An X-ray tube is held by two clamp rings. On their front stands the operator's console, and something must join rings and console. 60 a year. Datum: the plane of the rings' front pads, centred between them; z runs along the tube.
- Pads at z ±78 mm, 84 wide and 20 high, each with M6 threads 16 mm deep at x ±25.
- Console neck, 60 x 100 mm, held from the front by four long M6 screws at x ±20, z ±40.
- The head's plastic cover fixes here by M4 screws at x ±25, z ±102; its wall passes 12.5 mm ahead of the pads at the middle.
- A console lead up to 8 mm thick comes through the centre.
- An operator may pull with 200 N, 125 mm ahead of this part.

One flat plate does it: 90 x 230 x 12 mm, laser-cut from aluminium 5052, then drilled, countersunk and tapped.

Strength doesn't set the thickness. At the pads, 137 mm behind the hand, the pull gives 200 x 137 = 27,400 N mm. The ring screws take it as 27,400/156 = 176 N if it is up or down, and as 27,400/50 = 550 N if it is sideways: 275 N a screw, which is little for M6. The plate sees at most about 13 MPa. Thread length does: 12 mm gives the console's M6 screws two diameters of thread in soft aluminium, and it still fits behind the cover.

The ring screws are countersunk from the front, because the cover passes close to that face. The M6 console holes and the M4 cover holes are tapped right through, so no loose nuts are needed behind the plate where the tube leaves little room. A 20.5 mm hole in the middle takes a standard grommet for the lead. The height of 230 mm carries the plate 13 mm past the cover screws.

The part in FreeCAD (millimetres):

```python
"""Front yoke. Its back lies on the pads at y = 0, and y grows toward the console."""

import FreeCAD as App
import Part
from FreeCAD import Vector

SADDLE_Z = 78
SADDLE_BOLT = 25
YOKE_T = 12
NECK_BOLTS = [(x, z) for x in (-20, 20) for z in (-40, 40)]
HEAD_BOLTS = [(x, z) for x in (-25, 25) for z in (-102, 102)]
WAY = 20.5
Y = Vector(0, 1, 0)
BOTH = (-1, 1)
CLEAR = {3: 3.4, 4: 4.5, 5: 5.5, 6: 6.6, 8: 9, 10: 11, 12: 12.5}


def rods(d, points, way, length):
    return [Part.makeCylinder(d / 2, length, Vector(*p), way) for p in points]


def drill(shape, d, points, way, depth):
    return shape.cut(rods(d, points, way, depth))


def countersink(shape, d, points, way, depth):
    head, hole = 1.12 * d + 0.1, CLEAR[d] / 2
    sink = head - hole
    tools = []
    for p in points:
        at = Vector(*p)
        cone = Part.makeCone(head, hole, sink, at, way)
        shank = Part.makeCylinder(hole, depth - sink, at + way * sink, way)
        tools.append(cone.fuse(shank))
    return shape.cut(tools)


def saddle_bolts(y):
    return [(s * SADDLE_BOLT, y, k * SADDLE_Z) for s in BOTH for k in BOTH]


def yoke_plate():
    plate = Part.makeBox(90, YOKE_T, 230, Vector(-45, 0, -115))
    corners = [e for e in plate.Edges if abs(e.Length - YOKE_T) < 1e-6]
    plate = plate.makeFillet(12, corners)
    return countersink(plate, 6, saddle_bolts(YOKE_T), -Y, YOKE_T)


def make_front_yoke():
    plate = yoke_plate()
    plate = drill(plate, 6, [(x, 0, z) for x, z in NECK_BOLTS], Y, YOKE_T)
    plate = drill(plate, 4, [(x, 0, z) for x, z in HEAD_BOLTS], Y, YOKE_T)
    plate = drill(plate, WAY, [(0, 0, 0)], Y, YOKE_T)  # cable way
    return plate.removeSplitter()


result = make_front_yoke()
Part.show(result)
```
